Thermoelectric modules have to be greased and clamped in a centrifuge's vacuum chamber, and they slide about until the screws are tight. This part keeps two of them in place. One serves each side of the spin axis, turned round: 800 a year.

Zero is midway between the two modules, on the aluminium floor; the spin axis lies at x −60.
- Modules: 40 × 40 mm, 4.3 mm thick, centred at y −28 and +28. Their leads leave from the middle of the side facing the spin axis.
- An aluminium block lies on top of both and is pulled down by three M4 screws at x 0, y −54, 0 and +54. All their force must go through the modules.
- The floor may reach 70 °C while the block is near freezing, and heat must not leak back between them.
- A sensor plate begins at x −37. The chamber's guard ring has an inner radius of 111 mm about the spin axis.

Heat that creeps from the floor back into the block has to be pumped again, so the frame is plastic: acetal, which conducts poorly and stands 70 °C. It is a flat outline, laser cut from 4 mm sheet, and needs no tool.

The thickness matters most. The modules are 4.3 mm thick, so the block stays 0.3 mm above the frame and presses only on them. The gap also keeps heat from crossing there.

Each window is 40.4 mm square and leaves a module 0.2 mm on every side. Toward the spin axis the frame is open over 32 mm for the leads. The corners that remain, 4.2 mm on either side, still hold the module.

The clamp screws locate the frame in three 4.3 mm holes, so it needs no fixing of its own. With an outline of 56 × 124 mm it keeps 9 mm from the sensor plate and lies within the guard ring.

The part in OpenSCAD (millimetres):

```openscad
// Module carrier.

$fn = 96;

MODULE_Y = 28;
MODULE = 40;
CARRIER_T = 4;
CLAMP_Y = [-54, 0, 54];
CLAMP_D = 4.3;
CORNER_R = 6;

module rounded_rectangle(size, r) {
    offset(r = r)
        square([size.x - 2 * r, size.y - 2 * r], center = true);
}

module module_opening() {
    square(MODULE + 0.4, center = true);
    translate([-MODULE, -(MODULE - 8) / 2])
        square([MODULE, MODULE - 8]);
}

linear_extrude(CARRIER_T)
    difference() {
        rounded_rectangle([MODULE + 16, 2 * CLAMP_Y[2] + 16], CORNER_R);
        for (y = [-MODULE_Y, MODULE_Y])
            translate([0, y])
                module_opening();
        for (y = CLAMP_Y)
            translate([0, y])
                circle(d = CLAMP_D);
    }
```
